A battery basket on a drone hangs from two flat bars, and each bar crosses two tubular legs. Your part ties bar to leg at each crossing, eight per aircraft, 1,600 a year. The leg may not be drilled there.

From the leg's axis:
- the leg is round, 30 mm in diameter, anodised aluminium;
- the bar lies against it, with its faces at 15 and 23 mm;
- the bar has two 5.5 mm holes, 17.5 either side of the axis;
- M5 lock nuts, 6.2 high, go on the bar's far side.

Basket, bars and battery weigh about 15 kg. At a 2 g touchdown they try to slide down the leg with 75 N at each crossing. Mud, fertiliser and daily washing. The basket's height should stay adjustable during assembly.

Without a hole in the leg, the joint has to hold by friction. With a coefficient of 0.2 on two sides of the tube, 75 N needs 75 / 0.4 = 190 N of squeeze. Two M5 nuts give far more.

I bend it from 5 mm round rod, whose ends still need M5 threads for the nuts. 304 stainless withstands fertiliser and washing without a coating that the nuts would scrape off.

The bend's centreline radius is 17.5. Its inside is then 15, the same as the leg, so it bears all round the half circle and doesn't dent the tube at one point. The legs come out parallel, 35 apart, in line with the bar's holes.

Each leg runs 32 mm past the tube's axis. Bar and nut end at 29.2, which leaves 2.8 mm of rod showing beyond the nut's locking ring.

The part in CadQuery (millimetres):

```python
"""U-bolt."""

import cadquery as cq

LEG_D = 30
UBOLT_D = 5
UBOLT_R, UBOLT_LEG = (LEG_D + UBOLT_D) / 2, 32


def make_u_bolt():
    path = (
        cq.Workplane("XY")
        .moveTo(-UBOLT_LEG, -UBOLT_R)
        .lineTo(0, -UBOLT_R)
        .threePointArc((UBOLT_R, 0), (0, UBOLT_R))
        .lineTo(-UBOLT_LEG, UBOLT_R)
    )
    return (
        cq.Workplane("YZ", origin=(-UBOLT_LEG, -UBOLT_R, 0))
        .circle(UBOLT_D / 2)
        .sweep(path)
    )


result = make_u_bolt()
```
